- Holds a hose conduit, Ø22, away from a robot's shoulder as the arm swings.
- Datum: the upper arm's axis. The shoulder barrel reaches 104 mm from it; the conduit should pass at least 60 mm clear of that.
- It mounts on a flange, Ø178, round the arm. A cone, Ø143 at its foot, rises from the flange.
- The flange has two M5 threads on a 160 circle, 8° either side of the stay's direction.
- Screw heads, Ø13, stand on the same circle at 22.5° either side.
- A bought P-clip holds the conduit, its centre 19.5 mm beyond an M4 screw.
- If the conduit snags, it pulls with up to 200 N.
- The shoulder may swing the arm 90° either way from upright, and the base turns it over the cabinet, whose roof lies 195 mm below the shoulder's axis. The flange's face, on which the stay lies, is 125 mm from that axis. The stay is on the side that turns down when the arm leans back.
- One per robot, 200 a year.

The conduit's centre must be at least 104 + 60 + 11 = 175 mm out. With the clip's screw at 175, it runs at 194.5, which leaves some 80 mm to the barrel for the loop to sway.

A flat bar does this without a bend. The heads on the flange leave 48 mm between them, so it is 40 wide. A snag bends it most at its two screws: 200 x 115 / (27.8 x 6² / 6) = 138 MPa in 6 mm plate, which S355 bears easily. The 6 mm also holds the clip's M4 thread, so no nut is needed.

The inner end is cut to a radius of 72 to sit round the cone with half a millimetre to spare, and the outer corners are rounded. It is laser cut, tapped and powder coated.

One miss stands: with the arm laid back level over the cabinet, the stay points down and reaches 215 mm below the shoulder's axis, 20 mm deeper than the roof; it strikes from about 82° on. A shorter stay doesn't cure this: at the least distance of 175 mm the conduit still hangs 175 + 11 = 186 mm below the axis, and the box on the roof, which it meets as the base turns, rises to 137 mm below the axis.

So on this side of the arm the full 90° backward and the 60 mm round the barrel can't both be had, and the lead engineer must choose before the stay is made. The simpler way is to limit the shoulder's backward swing to 60° in the controller, which gives up the last 30°. The stay's end then reaches 215 x sin 60° - 125 x cos 60° = 124 mm below the axis, and some 70 mm stay free over the roof, and 10 over the box. The stay below suits that choice. If the full 90° is needed, the conduit must pass the shoulder on another side, with new threads in the flange and another stay.

CAD program (build123d, mm):

```python
"""Conduit stay."""

import math
from collections import namedtuple
from functools import cache
from types import SimpleNamespace as Sizes
from build123d import *

UPPER_ARM = 785
FOREARM = 835
JOINT_Y = -140  # output faces of shoulder and elbow
UPPER_ARM_Y = -248
FOREARM_Y = -12
PITCH = {2: 0.4, 3: 0.5, 4: 0.7, 5: 0.8, 6: 1, 8: 1.25, 10: 1.5, 12: 1.75, 16: 2}
CYCLOID = Sizes(flange=190, thick=15, pcd=176, n=12, m=8, screw=30, thread=17, body=160, seat=32, back=76, ring=20, out=134, out_pcd=100, out_n=12, out_m=8, out_screw=20, pilot=70, bore=46, shaft=55)
GEAR_40 = Sizes(flange=170, thick=14, pcd=158, n=12, m=6, screw=25, thread=13, body=140, seat=30, back=70, ring=17, out=118, out_pcd=88, out_n=12, out_m=6, out_screw=20, pilot=70, bore=46, shaft=55)
GEAR_25 = Sizes(flange=115, thick=9, pcd=102, n=8, m=4, screw=16, thread=8.5, body=90, seat=21, back=48.5, ring=12, out=76, out_pcd=62, out_n=12, out_m=4, out_screw=16, pilot=42, bore=24, shaft=32)
LARGE = Sizes(stator=115, gap=87, rotor=72, ends=6.5, rim=2.8, slots=24, wire=3.2, lug=6, can=138, can_bore=112, tie_pcd=126, tie_m=5, plate=138, boss=68,
              hub=64, hub_long=8, hub_pcd=55, hub_m=4, hub_bite=6, bearing=(45, 58, 7), brake=92, brake_pcd=82, brake_m=4, brake_screw=25, brake_grip=15.8,
              brake_seat=44, flats=40, ring_pcd=39, bore=34, tube=32, tube_bore=25, tube_bearing=(30, 37, 4), lead_step=12)
PLATE = 7  # rear flange
BRAKE_LONG = 20
RING_T = 5
RING_PILOT = 1
MOTOR_SHIM = 0.5
HEAD_T = 2.5
HEAD_GAP = 0.5
BOARD_T = 1.6
CARRIER_BORE = 116
CARRIER_PILOT = 1.5
CARRIER_FLOOR = 5
PAD_GAP = 2.6


def motor(kit, stack, hub_screw, tie_screw):
    """Heights in a drive, from the reducer's back face."""
    m = Sizes(**vars(kit), stack=stack, hub_screw=hub_screw, tie_screw=tie_screw)
    m.stack_z = 3 + m.ends
    m.drum_z = m.stack_z + stack + 2
    m.bearing_z = m.drum_z + 1.5
    m.can_z = m.stack_z + stack + m.ends + 3
    m.brake_z = m.can_z + PLATE
    m.tie_z = m.brake_z - CARRIER_PILOT * (m.tie_pcd > CARRIER_BORE)
    m.ring_z = m.brake_z + BRAKE_LONG + 1
    m.shaft_z = m.ring_z + RING_PILOT - MOTOR_SHIM
    m.floor_z = m.ring_z + RING_T + 1
    m.journal, m.journal_z = m.tube_bearing[0], m.floor_z + 0.5
    m.board_z = m.floor_z + CARRIER_FLOOR + PAD_GAP
    m.top_ring_z = m.board_z + BOARD_T + HEAD_T + HEAD_GAP
    m.tube_z = m.top_ring_z + RING_T
    m.head_z = m.hub_long + hub_screw - m.hub_bite
    m.lead_r = (m.stator / 2 - m.rim + m.gap / 2 + 1.3) / 2
    return m


MOTOR_50 = motor(LARGE, 50, 50, 90)
HUB_STEP = 6
SEAL_FACE = 2  # with the hub's step it leaves the fitted width of 8 for a V-ring of type VL
ELBOW_HUB = Sizes(gear=GEAR_40, motor=MOTOR_50, d=168, long=28, recess=142, rim=0, socket=184, z=19, n=8, m=6, screw=20)
UPPER_TUBE = Sizes(d=125, wall=5, land=124, bore=116, n=8)  # land and bore are turned at each end
FORE_TUBE = Sizes(d=100, wall=4, land=99, bore=93, n=6)
SHOULDER_CONE = Sizes(tube=UPPER_TUBE, d=178, rim=8, foot=143, neck=124, long=32, collar=14, pilot=138, pcd=160, n=8, m=8, screw=25, grip=8, dowel=8)
ELBOW_CONE = Sizes(tube=UPPER_TUBE, d=184, rim=8, foot=184, neck=133, long=36, collar=0, pilot=146, pcd=166, n=8, m=6, screw=16, grip=5, dowel=6)
FOREARM_CONE = Sizes(tube=FORE_TUBE, d=172, rim=8, foot=172, neck=108, long=50, collar=0, pilot=138, pcd=154, n=8, m=6, screw=16, grip=5, dowel=6)
WRIST_CONE = Sizes(tube=FORE_TUBE, d=134, rim=8, foot=134, neck=108, long=26, collar=0, pilot=104, pcd=120, n=8, m=5, screw=16, grip=6, dowel=5)
DOWEL_FLOAT = 1  # a dowel that only clocks a piece lies in a radial slot, so much longer than wide
SHOULDER_HOUSING = Sizes(d=208, wall=6, front=SEAL_FACE, nose=208, taper=12, end=205, slanted=True, gear=CYCLOID, cone=None,
                         z=JOINT_Y - UPPER_ARM_Y, branch=184, waist=184, face=117, takes=SHOULDER_CONE)
ELBOW_HOUSING = Sizes(d=194, wall=6, front=SEAL_FACE, nose=188, taper=14, end=246, slanted=False, gear=GEAR_40, cone=None,
                      z=JOINT_Y - UPPER_ARM_Y, branch=186, waist=186, face=107, takes=ELBOW_CONE)
FOREARM_HOUSING = Sizes(d=194, wall=6, front=0, nose=188, taper=3, end=214, slanted=False, gear=None, cone=FOREARM_CONE,
                        z=98, branch=184, waist=184, face=FOREARM_Y - JOINT_Y - HUB_STEP, takes=ELBOW_HUB)
LEVEL_HOUSING = Sizes(d=156, wall=5, front=SEAL_FACE, nose=136, taper=27, end=177, slanted=False, gear=GEAR_25, cone=None,
                      z=82, branch=136, waist=136, face=100, takes=WRIST_CONE)
STAY_REACH = 215
STAY_WIDE = 40
STAY_T = 6
STAY_SCREWS = (-8, 8)  # degrees on the cone's bolt circle
STAY_CLIP = 175  # under the stay's end


def corners(points):
    """A closed outline as (u, v, r), r being the radius of the arc that leads there (positive to the left), or 0 for a line.
    A third number on a point given is the size of its chamfer or, if negative, of its radius."""
    out = []
    for a, b, c in zip([points[-1], *points], points, [*points[1:], points[0]]):
        p, size = Vector(b[:2]), b[2] if len(b) > 2 else 0
        back, on = (Vector(a[:2]) - p).normalized(), (Vector(c[:2]) - p).normalized()
        leg = size if size >= 0 else -size / math.tan(math.radians(back.get_angle(on)) / 2)
        first, second = p + back * leg, p + on * leg
        out.append((first.X, first.Y, 0))
        if size:
            out.append((second.X, second.Y, math.copysign(size, on.cross(back).Z) if size < 0 else 0))
    return out


def sketch(points, plane=Plane.XZ):
    """The face inside such an outline; on XZ, its points are (radius, z)."""
    ends = corners(points)
    with BuildSketch(plane) as drawn:
        with BuildLine():
            for a, b in zip([ends[-1], *ends], ends):
                if b[2]:
                    RadiusArc(a[:2], b[:2], -b[2])
                elif math.dist(a[:2], b[:2]) > 1e-6:
                    Line(a[:2], b[:2])
        make_face()
    return drawn.sketch


def circle(d, n, z=0, start=0):
    return [Vector(d / 2, 0, z).rotate(Axis.Z, start + k * 360 / n) for k in range(n)]


DOWN = Vector(0, 0, -1)
Bore = namedtuple("Bore", "at along d depth m thread pitch sink kind", defaults=(0, 0, 0, 0, "drill"))


def tapped(places, along, m, thread, pitch=0, drill=0):
    """Tapped holes, drilled three pitches deeper than their thread."""
    pitch = pitch or PITCH[m]
    return [Bore(Vector(p), Vector(along), drill or round(m - pitch + 0.01, 1), thread + 3 * pitch, m, thread, pitch) for p in places]


def run_out(thick, m):
    """How deep a tap goes to thread a wall right through."""
    return thick + 2 * PITCH.get(m, 1) + 0.6


@cache
def drill_shape(d, depth, m, thread, sink, kind):
    mouth = [(sink / 2 + 0.5, -0.5), (d / 2, (sink - d) / 2)] if sink else [(m / 2, -0.5), (m / 2, thread), (d / 2, thread)] if m else [(d / 2, -0.5)]
    with BuildPart() as tool:
        revolve(sketch([(0, -0.5), *mouth, (d / 2, depth), (0, depth + (0 if kind == "flat" else 0.3 * d))]))
    return tool.part.solid()


def slot_shape(h):
    with BuildPart() as tool:
        with BuildSketch(Plane(h.at, x_dir=(h.at.X, h.at.Y, 0), z_dir=h.along)):
            SlotCenterToCenter(DOWEL_FLOAT, h.d)
        extrude(amount=h.depth)
    return tool.part.solid()


def drill(holes):
    add([slot_shape(h) if h.kind == "slot" else drill_shape(h.d, h.depth, h.m, h.thread, h.sink, h.kind).moved(Plane(h.at, z_dir=h.along).location) for h in holes], mode=Mode.SUBTRACT)


def stay_places(z=0, turn=0):
    return [circle(SHOULDER_CONE.pcd, 1, z, turn + angle)[0] for angle in STAY_SCREWS]


UPPER_TUBE.ends, FORE_TUBE.ends = (SHOULDER_CONE, ELBOW_CONE), (FOREARM_CONE, WRIST_CONE)
UPPER_TUBE.long = UPPER_ARM - SHOULDER_HOUSING.face - ELBOW_HOUSING.face - SHOULDER_CONE.long - ELBOW_CONE.long
FORE_TUBE.long = FOREARM - FOREARM_HOUSING.z - LEVEL_HOUSING.face - FOREARM_CONE.long - WRIST_CONE.long


def stay_holes():
    return tapped([(STAY_CLIP, 0, STAY_T)], DOWN, 4, run_out(STAY_T, 4))


with BuildPart() as stay:
    with BuildSketch():
        add(sketch([(0, -STAY_WIDE / 2), (STAY_REACH, -STAY_WIDE / 2, -5), (STAY_REACH, STAY_WIDE / 2, -5), (0, STAY_WIDE / 2)], Plane.XY))
        Circle(SHOULDER_CONE.foot / 2 + 0.5, mode=Mode.SUBTRACT)
        with Locations(*stay_places()):
            Circle(6.1 / 2, mode=Mode.SUBTRACT)
    extrude(amount=STAY_T)
    drill(stay_holes())

result = stay.part
```
